One bar moves the contact arms of all three poles of a 200 A breaker and insulates them from each other.

- Bearings: bores of 14.2 mm in two case walls, 18.4 to 22.3 mm either side of the middle. The bar turns 19.4°.
- Poles 35 mm apart. In each, an arm 5 mm thick turns on a 4 mm rod along the bar's axis. It rests on the bar, but may fly open 19.4° alone. The rod runs through all three arms, so it is of glass-reinforced plastic.
- A spring, 9 mm across and 21 mm long, lies 12 mm behind the axis and pushes each arm's heel through a cap, whose head is 9.4 mm across and 1.5 mm thick. With an arm blown open, this makes 65 N, 53 mm from the axis.
- In the middle pole, two links, 8.4 mm over both, drive 4 mm pins 20.5 mm from the axis.
- Room: 26 mm between two frames; case floor 19 mm behind the axis.
- 208 V between poles, arc gas.
- 20,000 a year.

The bar joins three phases and stands in arc gas, so it must insulate and must not melt. BMC, a glass-filled thermoset, does both. It is pressed from a weighed charge in a mould parted on the bar's axis, so the arm slots and spring bores open straight out of it.

The journals are 14 mm across. An outer arm blown open twists one with 65 × 53 = 3.4 N m, or 3,445 / 539 mm³ = 6.4 MPa. Collars of 17 mm beside the bearing walls set the end play.

Each pole has a carrier 14.4 mm wide with a slot of 5.4 mm for its arm. The spring sits in a 9.3 mm bore, closed by a wall 5.5 mm thick on which the arm also rests. Draft widens the bore to over 9.6 mm where the spring's cap slides. Two cheeks in the middle pole hold the link pins and leave the links room between them.

The holes for rod and pins are drilled and reamed in one jig. A moulding core 4 mm thick and 84 mm long would bend.

CAD program (build123d, mm):

```python
"""Crossbar."""

from math import acos, atan2, cos, degrees, dist, radians, sin, tan
from build123d import *

DRAFT = 0.6
SIDES = (-1, 1)
BREAKER_W = 105
POLE = 35
POLES = (-POLE, 0, POLE)
CHAMBER_HALF = 12.5
STEEL = 1.5
PIVOT_D = 4
REAMED_PLAY = 0.03
CROSSBAR_AT, CROSSBAR_D, CRANK, OPEN = (-23, 23), 14, 20.5, 17  # the contacts touch when the crank is level, and part by 15.5
CROSSBAR_COLLAR = (17, 3)
CRANK_HALF = 12.6
CHEEK_R = 5
LINK_ROOM_Z = -4.5
CARRIER_HALF, CARRIER_ZS, BRIDGE_YS, SLOT_PLAY = 7.2, (-17.2, 10), (-8, 5), 0.2
ARM_T = 5
ARM_TOP = 5
ARM_UNDER = -7
ARM_TAIL = -10
ARM_BORE = 4.1
HEEL_AT = (-6.5, -11.3)
HEEL_R = 2
SPRING_Z = -12
SPRING_BORE = 9.3
SEAT_WALL = 5.5
CAP_HEAD = (9.4, 1.5)
CONTACT_SPRING = {"wire": 1.8, "outer": 9, "active_coils": 6, "free_length": 22.6, "fitted_length": 21, "ends": "closed"}
SPRING_YS = [HEEL_AT[0] + HEEL_R + CAP_HEAD[1] + length for length in (0, CONTACT_SPRING["fitted_length"])]
TOGGLE_AT = (-12.4, 51)
UPPER_LINK = 13
LOWER_LINK = 17.5
LOWER_LINK_X = 3.45


def turned(point, angle, about=(0, 0)):
    """A point given from a pivot, turned by an angle, and counted from the pivot's origin."""
    c, s = cos(radians(angle)), sin(radians(angle))
    return (about[0] + point[0] * c - point[1] * s, about[1] + point[0] * s + point[1] * c)


def heading(start, end):
    return degrees(atan2(end[1] - start[1], end[0] - start[0]))


def link_angle(pivot, length, other_pivot, other_length):
    """How a link stands on its pivot, where it meets another."""
    span = dist(pivot, other_pivot)
    return heading(pivot, other_pivot) - degrees(acos((length**2 + span**2 - other_length**2) / (2 * length * span)))


CLOSED_CRANK = link_angle(CROSSBAR_AT, CRANK, TOGGLE_AT, UPPER_LINK + LOWER_LINK)
CROSSBAR_SWING = OPEN - CLOSED_CRANK
UP = (Align.CENTER, Align.CENTER, Align.MIN)
CUT = Mode.SUBTRACT
ALONG_Y = Plane(origin=(0, 0, 0), x_dir=(0, 0, 1), z_dir=(0, 1, 0))  # sketches in (z, x), for what is moulded along y


def outline(points):
    """A face inside corner points, rounded where a point has a radius."""
    corners = [p[:2] for p in points]
    if sum(a[0] * b[1] - a[1] * b[0] for a, b in zip(corners, corners[1:] + corners[:1])) < 0:
        corners.reverse()
    with BuildSketch() as sketch:
        Polygon(*corners, align=None)
        for u, v, radius in (p for p in points if len(p) == 3):
            fillet(sketch.vertices().sort_by_distance((u, v, 0))[0], radius)
    return sketch.sketch


def around(middle, width):
    return (middle - width / 2, middle + width / 2)


def prism(sketch, plane, ends, mode=Mode.ADD, taper=0):
    """Extrudes a sketch from one offset of a plane to another."""
    way = 1 if ends[1] > ends[0] else -1
    face = (plane.offset(ends[0]) * sketch).face()
    extrude(face if way > 0 else -face, abs(ends[1] - ends[0]), dir=plane.z_dir * way, taper=taper, mode=mode)


def pad(xs, ys, zs, plane=Plane.XY, mode=Mode.ADD, draft=DRAFT):
    """A drafted block, at full size on its root, the first of zs."""
    width, length, height = (abs(b - a) for a, b in (xs, ys, zs))
    lean = height * tan(radians(draft))
    with Locations(plane.location * Pos(sum(xs) / 2, sum(ys) / 2, sum(zs) / 2) * Rot(90 if zs[1] > zs[0] else -90, 0, 0)):
        Wedge(width, height, length, lean, lean, width - lean, length - lean, mode=mode)


def pocket(xs, ys, zs, plane=Plane.XY):
    """A drafted pocket, at the given size on its floor, the first of zs."""
    pad(xs, ys, zs, plane, CUT, -DRAFT)


def rounds(plane, places, d, ends, mode=CUT):
    """Round holes, or with Mode.ADD pins, square to a plane."""
    with Locations(*[plane.location * Pos(u, v, min(ends)) for u, v in places]):
        Cylinder(d / 2, abs(ends[1] - ends[0]), align=UP, mode=mode)


SEAT_END = SPRING_YS[1] + SEAT_WALL
BRIDGE = [(BRIDGE_YS[1], CARRIER_ZS[1] - 0.1, 1), (0, CARRIER_ZS[1]), (BRIDGE_YS[0], CARRIER_ZS[1] - 0.1, 2)]
CARRIER_OUTLINE = [*BRIDGE, (BRIDGE_YS[0], ARM_UNDER), (SPRING_YS[0] - 2.5, CARRIER_ZS[0] + 0.1, 1), (0, CARRIER_ZS[0]),
                   (SEAT_END - 3, CARRIER_ZS[0] + 0.3, 1), (SEAT_END, SPRING_Z - 1, 2), (SEAT_END, ARM_UNDER + 0.5)]
CRANK_OUTLINE = [*BRIDGE, (BRIDGE_YS[0], ARM_UNDER - 0.4, 2), (0, ARM_UNDER - 0.5), *[(CRANK + CHEEK_R, s * CHEEK_R, CHEEK_R - 0.1) for s in SIDES]]


def cheeks(side, half):
    """A block with this side, drafted both ways from y = 0."""
    with BuildPart() as block:
        for end in (ARM_TAIL, 2 * CRANK):
            pad(around(0, 4 * CROSSBAR_D), around(0, 2 * half), (0, end), ALONG_Y)
        prism(side, Plane.YZ, around(0, POLE), Mode.INTERSECT)
    return block.part


def crossbar_moulding():
    """Moulded along y. Each carrier has a slot in which its arm can swing fully open, a bridge over it, and a bore for the spring,
    on whose end wall the open arm rests. The middle one has two cheeks for the crank pins."""
    roof = ARM_TOP + SLOT_PLAY
    lifted = turned((2 * SEAT_END, roof), CROSSBAR_SWING)
    window = outline([(ARM_TAIL, ARM_UNDER), (SPRING_YS[1], ARM_UNDER), (lifted[0], ARM_UNDER - 0.3), lifted,
                      (0, roof / cos(radians(CROSSBAR_SWING))), (ARM_TAIL, roof + 0.5)])
    carrier, crank = cheeks(outline(CARRIER_OUTLINE), CARRIER_HALF), cheeks(outline(CRANK_OUTLINE), CRANK_HALF)
    collar = cheeks(Circle(CROSSBAR_COLLAR[0] / 2), CROSSBAR_COLLAR[1] / 2)
    with BuildPart() as slot:
        for end in (ARM_TAIL, 2 * SEAT_END):
            pad(around(0, 4 * CROSSBAR_D), around(0, ARM_T + 2 * SLOT_PLAY), (0, end), ALONG_Y, draft=-DRAFT)
        prism(window, Plane.YZ, around(0, 2 * ARM_T), Mode.INTERSECT)
    with BuildPart() as bar:
        rounds(Plane.YZ, [(0, 0)], CROSSBAR_D, around(0, 2 * POLE), Mode.ADD)
        with Locations(*[(s * (POLE - CHAMBER_HALF + CROSSBAR_COLLAR[1] / 2), 0) for s in SIDES]):  # collars set the end play
            add(collar)
        add(crank)
        with Locations(*[(x, 0) for x in POLES]):
            add(carrier)
            add(slot.part, mode=CUT)
            with Locations(Pos(0, SPRING_YS[1], SPRING_Z) * Rot(90, 0, 0)):
                depth = SPRING_YS[1] - ARM_TAIL
                Cone(SPRING_BORE / 2, SPRING_BORE / 2 + depth * tan(radians(DRAFT)), depth, align=UP, mode=CUT)
            pocket((CARRIER_ZS[0] - 1, ARM_UNDER), around(0, ARM_T + 2 * SLOT_PLAY), (SPRING_YS[1], ARM_TAIL), ALONG_Y)  # for the heel
        pocket((LINK_ROOM_Z, CROSSBAR_D), around(0, 2 * (LOWER_LINK_X + SLOT_PLAY) + STEEL), (BRIDGE_YS[1], CRANK + CHEEK_R + 1), ALONG_Y)
    return bar.part


moulding = crossbar_moulding()
with BuildPart() as bar:
    add(moulding)
    rounds(Plane.YZ, [(0, 0)], ARM_BORE, around(0, BREAKER_W))
    rounds(Plane.YZ, [(CRANK, 0)], PIVOT_D + REAMED_PLAY, around(0, BREAKER_W))

result = bar.part
```
